Lower half of the clip-in battery of a small quadcopter.

- Datum: floor z = 0, craft's centre x = y = 0, nose toward -y; mm.
- Bay, open below: at z = 3.1 it is 19.36 wide and runs from y = -12.98 to 11.88, narrowing half a degree upward. Walls about 1 thick; roof at z = 8.75.
- Nose wall: window 4.5 wide, centred, z 3.1 to 6.2.
- Tail wall: window 2.6 wide at x = -5.2, z 3.1 to 6.2, and a centred notch 5.7 wide, open from below up to z = 6.7.
- Contents: pouch cell 16 x 20 x 5, with tabs at the tail end.
- Lid: joins at z = 7.6.
- Keep 1 clear of the floor.
- Must stay in through 1 m falls, yet come out by thumb with under 5 N, without tools.
- 200,000 a year; simple tooling preferred.

The case has to hold in a fall and let go under a thumb, so the nose end is rigid and only the tail end springs. ABS takes the repeated strain and moulds in one shot.

A solid barb rests on the nose window's sill and acts as a hinge. The case is bevelled beneath it, so the tail can swing down 27 degrees. At the tail a square hook holds 0.55 mm of the other sill, with a ramp above it for clicking in.

Most of the tail wall is the spring: 14.4 mm long, 6 mm high and about 1.1 mm thick, cut free by a slot in the floor, a slit at its tip and a step on top. Pressing the ribbed tab with 3.6 N moves the hook about 0.9 mm at 1.1% strain. A ledge under the tab lets a fingertip pull the tail down. Heels at the rear corners keep the barb in its window.

The undersides of barb and hook both lie at z = 3.1. The mould parts there and needs no slides.

The part in build123d (millimetres):

```python
"""Battery case."""

import functools
import math
from build123d import *

WALL = 0.95
DRAFT = 0.5
DECK = 9.7  # upper face of the bay's roof
BELLY = DECK - WALL
BAY_W, BAY_FRONT, BAY_REAR, BAY_BOTTOM = 21.4, -14, 12.9, 1.2
BAY_L, BAY_Y = BAY_REAR - BAY_FRONT, (BAY_FRONT + BAY_REAR) / 2
BAY_WALL = WALL + 0.12  # at its root; the draft takes the rest
WINDOW_W, WINDOW_Z, WINDOW_H = 4.5, 3.1, 3.1
SILL_WALL = BAY_WALL - (BELLY - WINDOW_Z) * math.tan(math.radians(DRAFT))
PACK_PLAY, PACK_WALL, PACK_FLOOR = 0.1, 1.05, 1
PACK_INSET = BAY_WALL + PACK_PLAY
SWING, SWING_ROOM, OVERTRAVEL = 27, 0.6, 0.15  # degrees to hang free, room for its tail's upper edge, and lift past the click
PACK_FRONT, PACK_REAR = BAY_FRONT + PACK_INSET, BAY_REAR - PACK_INSET - SWING_ROOM
PACK_BOTTOM, PACK_TOP = BAY_BOTTOM - 0.1, BELLY - OVERTRAVEL
PIVOT = (0, BAY_FRONT + SILL_WALL, WINDOW_Z)
LID_Z = PACK_TOP - PACK_FLOOR
BARB_W, BARB_LAND = WINDOW_W - 0.4, 1.1  # the rigid barb at the nose
CATCH, HOOK_X, HOOK_W = 0.55, -5.2, 2  # the tail hook's square hold on its sill
PRESS_W, PRESS_H, PRESS_PROUD, PRESS_LEDGE = 4.9, 3, 0.7, 0.5  # the press tab stands out of the bay's tail, with a ledge to pull on
LEAF_ROOT = 8.2
LEAF_TIP = HOOK_X - HOOK_W / 2
LEAF_TOP = LID_Z - 0.5
LEAF_SLIT = 0.6
LEAF_ROOM = 1.05
CELL_Z = PACK_BOTTOM + PACK_FLOOR
LOW = (Align.CENTER, Align.CENTER, Align.MIN)


def bay_plan(inset, short=0.0):
    """Plan of the battery bay, inset from its outside, and short of its tail by so much more."""
    with BuildSketch() as plan:
        with Locations((0, BAY_Y - short / 2)):
            RectangleRounded(BAY_W - 2 * inset, BAY_L - 2 * inset - short, max(1.5 - inset, 0.3))
    return plan.sketch


def pack_plan(inset=0.0):
    return bay_plan(PACK_INSET + inset, SWING_ROOM)


def rib(x, width, *profile):
    """A profile of (y, z), so wide about x."""
    with BuildPart() as part:
        with BuildSketch(Plane.YZ.offset(x)):
            Polygon(*profile, align=None)
        extrude(amount=width / 2, both=True)
    return part.part


@functools.cache
def make_battery_case():
    nose, tail = PACK_FRONT + 0.3, PACK_REAR - 0.3
    with BuildPart() as room:
        with BuildSketch(Plane.XY.offset(LID_Z)):
            add(pack_plan(PACK_WALL + 0.03))
        extrude(amount=-LID_Z, taper=DRAFT)
        with BuildSketch():
            add(bay_plan(0))
            with Locations((LEAF_ROOT, PACK_REAR)):
                Rectangle(LEAF_ROOT - LEAF_TIP + LEAF_SLIT, PACK_WALL + LEAF_ROOM + 0.1, align=Align.MAX, mode=Mode.SUBTRACT)
        extrude(amount=CELL_Z, mode=Mode.SUBTRACT)
        corner = PACK_FRONT + PACK_WALL
        add(rib(0, BAY_W, (corner, CELL_Z), (corner + 0.4, CELL_Z), (corner, CELL_Z + 0.4)), mode=Mode.SUBTRACT)
    with BuildPart() as case:
        for end in (LID_Z, PACK_BOTTOM):
            with BuildSketch(Plane.XY.offset(WINDOW_Z)):
                add(pack_plan())
            extrude(amount=end - WINDOW_Z, taper=DRAFT)
        add(room.part, mode=Mode.SUBTRACT)
        # The barb rests square on the nose window's sill; under it the case is bevelled, so that it can swing
        tip = BAY_FRONT + 0.1
        add(rib(0, BARB_W, (nose, WINDOW_Z), (tip, WINDOW_Z), (tip + 0.03, WINDOW_Z + BARB_LAND), (PACK_FRONT + 0.05, WINDOW_Z + WINDOW_H - 0.25), (nose, WINDOW_Z + WINDOW_H - 0.25)))
        add(rib(0, BAY_W, PIVOT[1:], (PIVOT[1], 0), (PIVOT[1] + WINDOW_Z * math.tan(math.radians(SWING - DRAFT)), 0)), mode=Mode.SUBTRACT)
        # Most of the tail wall is a leaf spring: a slot frees it from the floor and ends its travel, a slit frees its tip, a step its top
        with Locations((LEAF_TIP, tail, 0)):
            Box(LEAF_SLIT, 2 * PACK_WALL, LID_Z, align=(Align.MAX, Align.CENTER, Align.MIN), mode=Mode.SUBTRACT)
        with Locations((LEAF_ROOT, tail, LEAF_TOP)):
            Box(LEAF_ROOT - LEAF_TIP, 2 * PACK_WALL, PACK_WALL, align=(Align.MAX, Align.CENTER, Align.MIN), mode=Mode.SUBTRACT)
        # The hook: a long ramp to go in, a square face to hold
        tip = BAY_REAR - SILL_WALL + CATCH
        add(rib(HOOK_X, HOOK_W, (tail, WINDOW_Z), (tip, WINDOW_Z), (tip - 0.02, WINDOW_Z + 0.3), (PACK_REAR - 0.05, LEAF_TOP - 0.3), (tail, LEAF_TOP - 0.3)))
        # The press tab: three ribs on a ledge
        tip, top = BAY_REAR + PRESS_PROUD, WINDOW_Z + PRESS_H
        with BuildSketch(Plane.XY.offset(WINDOW_Z)):
            with Locations((0, tail)):
                RectangleRounded(PRESS_W, tip + PRESS_LEDGE - tail, 0.25, align=LOW[1:])
        extrude(amount=-PACK_WALL, taper=1)
        for side in (-1, 0, 1):
            add(rib(side * (PRESS_W - PACK_WALL) / 2, PACK_WALL, (tail, WINDOW_Z), (tip, WINDOW_Z), (tip - 0.05, top - 0.5), (tip - 0.5, top), (tail, top)))
        # A heel at each rear corner takes up the swinging room, and keeps the barb in its window
        tip = PACK_REAR + SWING_ROOM
        for side in (-1, 1):
            add(rib(side * (LEAF_ROOT + 0.05 + PACK_WALL / 2), PACK_WALL, (tail, PACK_BOTTOM), (tip - 0.05, PACK_BOTTOM), (tip, WINDOW_Z), (tip - 0.05, WINDOW_Z + 1), (PACK_REAR - 0.05, LEAF_TOP), (tail, LEAF_TOP)))
    return case.part


result = make_battery_case()
```
